A 230 V power supply and a driver board share a steel tray on a cabinet's floor, and staff load goods right above them. Design the cover that keeps fingers off the mains and lets the heat out; 120 a year.

From the tray's middle at floor level, the tray measures x ±130 and y ±135 and is 22 high. M3 threads sit in its y sides at x = ±60, z = 12, and its feet turn outward at the floor. The mains terminals lie at x = 24 to 44, y = -51. A partition at x = 8 rises to z = 78. Low-voltage cables up to 7 thick arrive from -x at z = 51, spread over y = ±60. The cover needs an M4 earth stud on that end. A sloping hopper overhead leaves 140 of height at the -x end.

Falling things and fingers come from above, so this is a five-sided box put on from the top, bent from 1.5 mm steel and powder coated. Its underside lies at 78.5, half a millimetre over the partition, which leaves the mains terminals and the driver board in separate rooms.

The two screwed sides reach down to z = 6, past the M3 threads but clear of the bends at the tray's feet. The ends stop at 23, just above the tray. In the -x end a window 170 wide runs from the lower edge up to z = 56. The cover can therefore be lifted off over cables that stay plugged in. The earth stud's hole is beside it, at y = -110.

Heat leaves by fifteen slots of 90 × 4 in the top. The row above the supply covers only the half with y > 0, so nothing dropped through a slot lands on the mains terminals.

The model, in CadQuery:

```python
"""Power cover."""

import cadquery as cq

SHEET = 1.5
CLEAR = {3: 3.4, 4: 4.5, 5: 5.5, 6: 6.6}  # clearance holes of metric screws
BAY_W = 260
BAY_L = 270
BAY_H = 22
COVER_H = 58
BAY_COVER_SCREWS, COVER_EARTH = (-60, 60), (-110, 58)


def folded(plane, side, bottom, top, length, t):
    """A sheet bent into a channel, open below; side, bottom and top are its outer faces."""
    r = 2 * t
    return (
        cq.Workplane(plane)
        .moveTo(side, bottom)
        .lineTo(side, top - r)
        .tangentArcPoint((side - r, top), relative=False)
        .lineTo(r - side, top)
        .tangentArcPoint((-side, top - r), relative=False)
        .lineTo(-side, bottom)
        .lineTo(t - side, bottom)
        .lineTo(t - side, top - r)
        .tangentArcPoint((r - side, top - t), relative=False)
        .lineTo(side - r, top - t)
        .tangentArcPoint((side - t, top - r), relative=False)
        .lineTo(side - t, bottom)
        .close()
        .extrude(length / 2, both=True)
    )


half, end, top = BAY_L / 2 + SHEET, BAY_W / 2 + SHEET, BAY_H + COVER_H
cover = folded("YZ", half, 6, top, 2 * end - 4 * SHEET, SHEET)
cover = cover.union(folded("XZ", end, BAY_H + 1, top, 2 * half - 10, SHEET))

screws = (
    cq.Workplane("XZ")
    .pushPoints([(x, BAY_H / 2 + 1) for x in BAY_COVER_SCREWS])
    .circle(CLEAR[3] / 2)
    .extrude(half + 6, both=True)
)
# the low-voltage cables leave here
cables = (
    cq.Workplane("YZ", origin=(-end, 0, BAY_H))
    .rect(170, 2 * 34)
    .extrude(6, both=True)
    .edges("|X")
    .fillet(6)
)
earth = (
    cq.Workplane("YZ", origin=(-end, 0, 0))
    .pushPoints([COVER_EARTH])
    .circle(4 / 2)
    .extrude(6, both=True)
)
# vents; none over the 230 V terminals
vents = (
    cq.Workplane("XY", origin=(0, 0, top - 6))
    .pushPoints([(x, y) for x in (-60, 60) for y in range(-90, 91, 20) if x < 0 or y > 0])
    .rect(90, 4)
    .extrude(12)
    .edges("|Z")
    .fillet(1.5)
)

result = cover.cut(screws).cut(cables).cut(earth).cut(vents)
```
